- Job: turns with a wiper motor's output shaft and drives the link rod, one turn to each wipe.
- Datum: the shaft's axis, and the height where its taper starts.
- Shaft: a serrated 1:3 taper, from 11.94 mm at the datum to 10.2 mm at 5.2 mm up, then an M8 thread. A flange nut, 17.9 mm across, must press on the crank and not on the shaft's shoulder.
- Rod: a ball pin with an 8 mm shank and a 16 mm collar stands on the upper side, 42 mm from the axis. The ball's centre is 12 mm above the crank.
- Below: a retainer on the shaft reaches to 0.4 mm under the datum.
- Load: 20 N m when the blade is jammed, which is 480 N at the ball.
- Damp and salty.
- 200,000 a year.

A flat arm does this, blanked from 5 mm S355 and zinc-plated. It is 70 mm long and 27 mm wide, with both holes pierced at one station so that their 42 mm spacing repeats.

The shaft's hole is then bored to 1:3, from 11.57 to 9.9 mm, 0.04 mm tight. The nut draws it onto the serrations. The crank's underside lies 1 mm above the start of the taper and its top 0.8 mm above the end, so the nut always bears on the crank.

In-plane bending beside the bore is 20,000 / 559 = 36 MPa. The ball stands 14.5 mm off the plate's middle, so 480 N also twists or bends the arm with 7 N m. Across the shaft's bore that is about 110 MPa, well under 355.

Every hole keeps more than one plate thickness to the edge, so piercing doesn't bulge the outline. The 8 mm hole is plain: the ball pin is riveted into it.

The part in CadQuery (millimetres):

```python
"""Crank.

z = 0 is the crank's underside, 1 mm above the datum where the shaft's taper starts.
CRANK_Z and OUTPUT_SEAT_FROM are heights on the motor, counted from 43 mm under that datum.
"""

import cadquery as cq

RUN = 0.06  # journals are this much under their bushes
OUTPUT_BUSH = (12, 16, 12)
PLATE_T = 5
CRANK_R = 42
CRANK_Z = 44
CRANK_HALF = [(-13, 7), (-7, 13.5), (CRANK_R + 8, 13.5), (CRANK_R + 15, 6)]
CORNER_R = 3
OUTPUT_D = OUTPUT_BUSH[0] - RUN
TAPER = 1 / 3  # of the shaft's serrated seat for the crank
OUTPUT_SEAT_FROM = CRANK_Z - 1
CRANK_BORE = [OUTPUT_D - 0.04 - TAPER * (CRANK_Z + z - OUTPUT_SEAT_FROM) for z in (0, PLATE_T)]  # drawn on 0.04 tight
BALL_SHANK = 8


def mirrored(half):
    """The corners of a plan that is symmetric about x."""
    return [(x, -y) for x, y in half] + half[::-1]


bore = cq.Workplane(obj=cq.Solid.makeCone(CRANK_BORE[0] / 2, CRANK_BORE[1] / 2, PLATE_T))

crank = (
    cq.Workplane("XY")
    .polyline(mirrored(CRANK_HALF))
    .close()
    .extrude(PLATE_T)
    .edges("|Z")
    .fillet(CORNER_R)
    .cut(bore)
    .faces(">Z")
    .workplane(origin=(CRANK_R, 0, PLATE_T))
    .hole(BALL_SHANK)
)

result = crank
```
